Pupils slide this battery case into the rear of a drone and pull it out again, many times a week; 30,000 a year. Datum: floor z = 0, drone's centre, nose toward −y. The bay runs from a bulkhead at y = −17.3 to the rear wall at y = 38.8, is 36.7 mm wide between its guide ribs and spans z = 18.5 to 28.7. Rails fill the mouth's lower corners, 1.4 mm wide and 3 mm high. A sprung bump in the bay's floor, 6.8 mm wide and 1 mm high, at x = 7.9, y = −15, must hold the case until pulled with about 8 N. Four contact blades, 3 mm high and centred on z = 23.6, reach in to y = −12.2, within x = ±3.3. Inside go a pouch cell of 34 × 43 × 7.5 mm, its long edges rounded to 2.5 mm, which swells by up to 0.5 mm, and an upright board, 32.6 × 7.85 × 0.8 mm, its corners rounded to 1.2 mm, with a socket 9 mm wide on its front. A welded lid closes the top at z = 27.6, and its tongue closes the front opening from there down to z = 25.6. It must not feed a flame.

A lithium cell in children's hands calls for a closed, flame-retardant case, so this is PC-ABS V0, injection moulded, with 1 mm walls.

The case is 36.4 mm wide and 56.6 mm long. From floor to lid it is 8.0 mm high inside, so the cell has 0.5 mm to swell. The lower edges are bevelled 1.3 × 2.8 mm to pass the rails. Upside down, the square upper edges meet them and the case stops in the mouth.

The front opening is 7.4 mm wide at its foot, narrower than the socket, so the wall pulls the socket off the blades. Ribs hold the board's ends, and two more behind the socket take the push. A wall there keeps the solder pins from the cell. The bump's pocket is as deep as the floor is thick, so it has its own roof inside. A tail 14 mm wide stands out 6 mm, with a bar across its end for finger and thumb. A 0.5 mm chamfer leads the nose in.

The part in FreeCAD (millimetres):

```python
"""Battery tray."""

import FreeCAD as App
import Part
from FreeCAD import Vector
from math import radians, sqrt, tan

DRAFT = 0.7
SHUT_OFF = 3.5  # the lean of edges along which steel shuts on steel
SIDES = (1, -1)
FLOOR_Z = 18.5
BOARD_T = 0.8
BLADE_WAY = 3.7
PACK_HALF, PACK_Z, PACK_HEIGHT, PACK_WALL = 18.2, 18.6, 10, 1.0
PACK_FRONT, PACK_CORNER, PACK_REAR = -17.2, 36, 39.4
CELL_SIZE = (34, 43, 7.5)
CELL_Y = 13.2
GUARD_BOARD_Y = -11.2
PACK_MID = PACK_Z + PACK_HEIGHT / 2
PACK_ROUND = PACK_WALL / 2  # the tray's inside corners
KEY = (1.3, 2.8)
LEAD_IN = 0.6
TAIL_HALF, TAIL_Z, TAIL_T, TAIL_LENGTH, TAIL_HOOK = 7, 22, 1.2, 6, 1.5  # the tail that finger and thumb pull on
LATCH_X = 7.9
LATCH_WIDTH = 6.8
LATCH_Y = -15
LATCH_BUMP = 1.0
LATCH_HOLD, LATCH_LEAD, LATCH_CREST = 55, 32, 0.4  # the bump's faces: its 3 N of spring take about 8 N to pull over and 3 N to push over


def prism(points, way):
    """A polygon extruded along a vector."""
    return Part.Face(Part.makePolygon(points + points[:1])).extrude(way)


def block(x0, x1, y0, y1, z0, z1, draft=DRAFT):
    """A box that runs from z0 up or down to z1, and narrows on its way by the draft, or by one draft in x and another in y."""
    leans = [abs(z1 - z0) * tan(radians(angle)) for angle in (draft if isinstance(draft, tuple) else (draft, draft))]
    outlines = []
    for z, (dx, dy) in ((z0, (0, 0)), (z1, leans)):
        points = [
            Vector(x0 + dx, y0 + dy, z),
            Vector(x1 - dx, y0 + dy, z),
            Vector(x1 - dx, y1 - dy, z),
            Vector(x0 + dx, y1 - dy, z),
        ]
        outlines.append(Part.makePolygon(points + points[:1]))
    return Part.makeLoft(outlines, True, True)


def paired(shape):
    """A feature of the left side together with its mirror image."""
    return [shape, shape.mirror(Vector(0, 0, 0), Vector(1, 0, 0))]


def key_wedge(inset, y0, y1):
    """What lies outside the bevel of the pack's lower left edge, from y0 to y1; a negative inset gives the bay's rail."""
    foot, way = Vector(PACK_HALF - 0.1 - KEY[0], y0, PACK_Z), Vector(KEY[0], 0, KEY[1]).normalize()
    foot = foot + Vector(-way.z, 0, way.x) * inset
    low, high = [foot + way * ((z - foot.z) / way.z) for z in (FLOOR_Z - 0.6, PACK_Z + KEY[1] + (2 if inset >= 0 else 0.2))]
    return prism([low, Vector(20.3, y0, low.z), Vector(20.3, y0, high.z), high], Vector(0, y1 - y0, 0))


def latch_bump(grow=0.0):
    """The bump on the latch, steep in front and shallow behind; grown, it is the pocket under the pack."""
    low, top, half = FLOOR_Z - 0.1 - grow, FLOOR_Z + LATCH_BUMP + grow, LATCH_CREST / 2
    front, rear = LATCH_Y - half - grow * tan(radians(LATCH_HOLD / 2)), LATCH_Y + half + grow * tan(radians(LATCH_LEAD / 2))
    reach = LATCH_WIDTH / 2 + (grow and grow + 0.3)
    x = LATCH_X - reach
    points = [
        Vector(x, front - (top - low) / tan(radians(LATCH_HOLD)), low),
        Vector(x, rear + (top - low) / tan(radians(LATCH_LEAD)), low),
        Vector(x, rear, top),
        Vector(x, front, top),
    ]
    return prism(points, Vector(2 * reach, 0, 0))


def pack_plan(z, inset):
    """The pack's outline with its rounded corners and bowed rear."""
    half, corner = PACK_HALF - inset, PACK_CORNER - inset
    front, rear = PACK_FRONT + inset, PACK_REAR - inset
    r = PACK_ROUND + PACK_WALL - inset
    # The rear's arc, and the corner circle that touches it and the side
    bow = (half ** 2 + (rear - corner) ** 2) / (2 * (rear - corner))
    middle = Vector(0, rear - bow, z)
    centre = Vector(half - r, middle.y + sqrt((bow - r) ** 2 - (half - r) ** 2), z)
    out = (centre - middle).normalize()
    k = r * (1 - sqrt(0.5))
    right = [
        Vector(half - r, front, z),
        Vector(half - k, front + k, z),
        Vector(half, front + r, z),
        Vector(half, centre.y, z),
        centre + (out + Vector(1, 0, 0)).normalize() * r,
        centre + out * r,
    ]
    left = [Vector(-p.x, p.y, p.z) for p in right]
    curves = [
        Part.LineSegment(left[0], right[0]),
        Part.Arc(right[0], right[1], right[2]),
        Part.LineSegment(right[2], right[3]),
        Part.Arc(right[3], right[4], right[5]),
        Part.Arc(right[5], Vector(0, rear, z), left[5]),
        Part.Arc(left[5], left[4], left[3]),
        Part.LineSegment(left[3], left[2]),
        Part.Arc(left[2], left[1], left[0]),
    ]
    return Part.Wire([curve.toShape() for curve in curves])


PACK_LID_Z = PACK_Z + PACK_HEIGHT - PACK_WALL


def pack_form(inset, bottom, top):
    """The pack's case with its two keying bevels, or the room that lies inset within it."""
    form = Part.makeLoft([pack_plan(z, inset + (PACK_LID_Z - z) * tan(radians(DRAFT))) for z in (bottom, top)], True, True)
    return form.cut(paired(key_wedge(inset, PACK_FRONT - 1, PACK_REAR + 1)))


def plug_notch():
    """Narrower than the socket, which therefore bears on the wall when the pack is pulled."""
    return block(-BLADE_WAY, BLADE_WAY, PACK_FRONT - 1, PACK_FRONT + 2, PACK_MID - 2, PACK_LID_Z + 1, (-SHUT_OFF, -DRAFT))


def nose_lead_in(z, way):
    """The chamfer on the lower (-1) or upper (1) front edge."""
    x = -PACK_HALF - 1
    points = [
        Vector(x, PACK_FRONT - 1, z - way * (LEAD_IN + 1)),
        Vector(x, PACK_FRONT + LEAD_IN + 1, z + way),
        Vector(x, PACK_FRONT - 1, z + way),
    ]
    return prism(points, Vector(-2 * x, 0, 0))


def pack_tail():
    """A flat tail with a bar across its end, which stands out above and below."""
    root, end = PACK_REAR - 0.95, PACK_REAR + TAIL_LENGTH
    form = Part.makeBox(2 * TAIL_HALF, end - root, TAIL_T, Vector(-TAIL_HALF, root, TAIL_Z - TAIL_T / 2))
    form = form.makeFillet(0.5, [e for e in form.Edges if e.BoundBox.ZLength > TAIL_T / 2 and e.BoundBox.XLength < 0.1 and e.BoundBox.YLength < 0.1])
    bars = [block(0.6 - TAIL_HALF, TAIL_HALF - 0.6, end - 1.4, end - 0.1, TAIL_Z, TAIL_Z + s * (TAIL_T / 2 + TAIL_HOOK), 2) for s in SIDES]
    form = form.multiFuse(bars).removeSplitter()
    return form.fuse(block(0.6 - TAIL_HALF, TAIL_HALF - 0.6, root, PACK_REAR + 0.15, TAIL_Z, PACK_LID_Z)).removeSplitter()


def make_battery_tray():
    floor, behind, top = PACK_Z + PACK_WALL, GUARD_BOARD_Y + BOARD_T, PACK_LID_Z - 2
    shield = (behind + 1.05, CELL_Y - CELL_SIZE[1] / 2 - 0.05)
    room = pack_form(PACK_WALL, floor, PACK_LID_Z)
    room = room.makeFillet(PACK_ROUND, [e for e in room.Edges if abs(e.CenterOfMass.z - floor) < 0.1])
    # Two ribs at each end locate the protection board
    room = room.cut([rib for y in (GUARD_BOARD_Y - 1.25, behind + 0.05) for rib in paired(block(15.2, PACK_HALF, y, y + 1.2, floor - 0.1, top))])
    # Two more back it right behind the socket and take the plugging force; their wall keeps the socket's pins from the cell
    room = room.cut([block(-6, 6, *shield, floor - 0.1, top, 0.5), *paired(block(3.85, 4.95, behind, shield[1] - 0.3, floor - 0.1, top, 0.5))]).removeSplitter()
    # Walls and roof of the latch's pocket
    room = room.cut(latch_bump(PACK_WALL + 0.1).common(block(0, 20, PACK_FRONT, GUARD_BOARD_Y - 1.5, PACK_Z, top, 0)))
    tray = pack_form(0, PACK_Z, PACK_LID_Z).fuse(pack_tail()).removeSplitter()
    return tray.cut([room, plug_notch(), latch_bump(0.1), nose_lead_in(PACK_Z, -1)]).removeSplitter()


result = make_battery_tray()
Part.show(result)
```
